- The lower skirt round a sidewalk delivery robot: it hides the chassis and carries the edge on which the upper skins sit.
- Datum: floor under the drive axle; y forward, z up, in mm.
- Upper skins: their lower edge is at z 340 over the axle and falls 3 degrees forward. Their outline is 500 wide, from y −203 to 806.
- Drive tyres: 310 diameter, 56 wide, at x ±218, axle at z 155.
- Chassis: 354 wide, passes up through the skirt from below. A cross rocker reaches into it, up to y 638; its casters swing below, up to y 724 and z 150.
- Laser scanner: at y 725, its head from z 248 to 280. It needs a level, open view of 200 degrees forward.
- It hangs from a deck whose underside is at z 332, by three pairs of cleats and a two-part nose bumper, all bonded inside it. The middle cleats are clamped to the deck; the other fixings slide, so that the skirt can grow in the heat.
- Rain, thrown stones, kicks, and up to 65 °C in the sun.
- Yearly need: 30.

This is a tray a metre long with curved sides, wanted 30 times a year, so I form it from 4 mm ASA and rout the openings afterwards. The draw stretches the sheet about 1.4 times, which leaves some 2.8 mm on average for the 3 mm wall in the program; 3 mm sheet would leave only 2.1. It is drawn square to its sloping rim. The sides draw in toward a rounded underside, so it comes off the tool.

The floor opening is 360 mm wide, 3 mm clear of the chassis at each side, and runs forward to about y 664 for the casters. The wheel arches have a radius of 166 mm, 11 more than the tyre, and leave 19 mm of skirt above the wheel.

The scanner's slot runs from z 245 to 280 right round the nose, back to about y 551. Seen from the side, the four corners at its ends have a radius of 5 mm; if they were sharp, a kick could start a crack there. Only about 18 mm of wall is left above it at the front, so that strip needs backing from inside. Two 8 mm holes drain the low front of the floor.

The part in FreeCAD (millimetres):

```python
"""Belt."""

import math

import FreeCAD as App
import Part
from FreeCAD import Vector

SIDES = {1: "Right", -1: "Left"}


def tan(degrees):
    return math.tan(math.radians(degrees))


def polar(r, degrees):
    return Vector(r * math.cos(math.radians(degrees)), r * math.sin(math.radians(degrees)), 0)


HALF = 250
WALL = 3
SIDE_R, WIDEST_Y = 6000, 35  # the sides are barrelled in plan
TAIL_Y = -203
TAIL_CORNER_R = 42
NOSE_Y = 806
NOSE_BOW_R, NOSE_CORNER_R = 1500, 85  # plan of the nose
FALL = 3
BELT_Z = 340
BELT_DEPTH, BELT_FALL = 100, 5.7
BELT_LEAN, BELT_ROUND = (5, 0, 16), (52, 52, 112)  # how far side, tail and nose draw in: straight, and by their rounding
ARCH_R = 166
OPENING_HALF, OPENING_Y, OPENING_R = 180, (-161, 654), (8, 50)  # the chassis and casters pass through the belt
SLOT_Y, SLOT_Z, SLOT_END_R = 551, (245, 280), 5  # the corners at the slot's ends are rounded, so that a kick starts no crack
DRAINS, DRAIN_D = [(side * 110, 682) for side in SIDES], 8


def belt_line(y):
    return BELT_Z - y * tan(FALL)


TYRE_D = 310
AXLE_Z = TYRE_D / 2


def plan(half, tail, nose, tail_r, nose_r, wall):
    """The outline seen from above: a straight tail, barrelled sides, a bowed nose and four round corners."""
    side, side_r = Vector(half - SIDE_R + wall, WIDEST_Y, 0), SIDE_R - wall
    bow, bow_r = Vector(0, nose - NOSE_BOW_R + wall, 0), NOSE_BOW_R - wall
    rear = Vector(side.x + math.sqrt((side_r - tail_r) ** 2 - (tail + tail_r - WIDEST_Y) ** 2), tail + tail_r, 0)
    a, b, span = side_r - nose_r, bow_r - nose_r, (bow - side).Length
    along, way = (a * a - b * b + span * span) / (2 * span), (bow - side) * (1 / span)
    front = side + way * along + Vector(-way.y, way.x, 0) * math.sqrt(a * a - along * along)

    def corner(centre, r, start, end):
        start.normalize()
        end.normalize()
        middle = start + end
        middle.normalize()
        return [centre + v * r for v in (start, middle, end)]

    back = corner(rear, tail_r, Vector(0, -1, 0), rear - side)
    fore = corner(front, nose_r, front - side, front - bow)
    right = [back, [back[2], Vector(half, WIDEST_Y, 0), fore[0]], fore]
    left = [[Vector(-p.x, p.y, 0) for p in arc[::-1]] for arc in right[::-1]]
    arcs = [*right, [fore[2], Vector(0, nose, 0), left[0][0]], *left]
    return Part.Wire([Part.LineSegment(left[2][2], back[0]).toShape(), *(Part.Arc(*arc).toShape() for arc in arcs)])


def belt_form(wall=0.0):
    """The belt as one solid, from a little above its rim to its underside; with a wall, the room inside it."""
    sections = []
    for turn in range(-10, 91, 10):
        depth, tuck = polar(1, turn).y, (1 - polar(1, turn).x) * (turn > 0)
        skin = wall * (1 + 0.09 * polar(1, 2 * max(turn, 0)).y)  # keeps the wall even round the ellipse
        side, tail, nose = (lean * depth + skin * (1 - tuck) + rounding * tuck for lean, rounding in zip(BELT_LEAN, BELT_ROUND))
        fall = FALL + (BELT_FALL - FALL) * depth
        slant = 1 / polar(1, fall).x
        corners = ((corner - wall) * (1 - tuck) + corner * below * tuck for corner, below in ((TAIL_CORNER_R, 0.5), (NOSE_CORNER_R, 0.7)))
        outline = plan(HALF - side, (TAIL_Y + tail) * slant, (NOSE_Y - nose) * slant, *corners, wall * (1 - tuck))
        height = BELT_Z - (BELT_DEPTH - skin) * depth + wall * (turn < 0)
        outline.Placement = App.Placement(Vector(0, 0, height), App.Rotation(Vector(1, 0, 0), -fall))
        sections.append(outline)
    return Part.makeLoft(sections, True, False, False, 8)


def zone(corners, x0=-2 * HALF, x1=2 * HALF):
    """What lies behind an outline of (y, z) seen from the side, between two x."""
    points = [Vector(x0, y, z) for y, z in corners]
    return Part.Face(Part.makePolygon(points + points[:1])).extrude(Vector(x1 - x0, 0, 0))


def band(y0, y1, low, high, x0=-2 * HALF, x1=2 * HALF):
    """A zone from y0 to y1 between two heights, each a number or a line."""
    z = lambda level, y: level(y) if callable(level) else level
    return zone([(y0, z(low, y0)), (y1, z(low, y1)), (y1, z(high, y1)), (y0, z(high, y0))], x0, x1)


def make_belt():
    belt = belt_form().common(band(TAIL_Y - 9, NOSE_Y + 9, 0, belt_line))
    belt = belt.cut(belt_form(WALL))

    opening = Part.makeBox(2 * OPENING_HALF, OPENING_Y[1] - OPENING_Y[0], BELT_Z, Vector(-OPENING_HALF, OPENING_Y[0], 0))
    for y, r in zip(OPENING_Y, OPENING_R):
        upright = [e for e in opening.Edges if abs(e.CenterOfMass.y - y) < 1e-4 and abs(e.CenterOfMass.z - BELT_Z / 2) < 1e-4]
        opening = opening.makeFillet(r, upright)
    belt = belt.cut(opening.rotated(Vector(0, 0, 0), Vector(1, 0, 0), -FALL))

    # wheel arches
    belt = belt.cut(Part.makeCylinder(ARCH_R, 3 * HALF, Vector(1.5 * HALF, 0, AXLE_Z), Vector(-1, 0, 0)))

    # the scanner's slot, seen from the side; it runs out ahead of the nose
    slot = Part.makeBox(2 * HALF, 2 * HALF, SLOT_Z[1] - SLOT_Z[0], Vector(-HALF, SLOT_Y, SLOT_Z[0]))
    ends = [e for e in slot.Edges if abs(e.CenterOfMass.y - SLOT_Y) < 1e-4 and abs(e.CenterOfMass.x) < 1e-4]
    belt = belt.cut(slot.makeFillet(SLOT_END_R, ends))

    for x, y in DRAINS:
        belt = belt.cut(Part.makeCylinder(DRAIN_D / 2, SLOT_Z[0], Vector(x, y, 0)))
    return belt.removeSplitter()


result = make_belt()
Part.show(result)
```
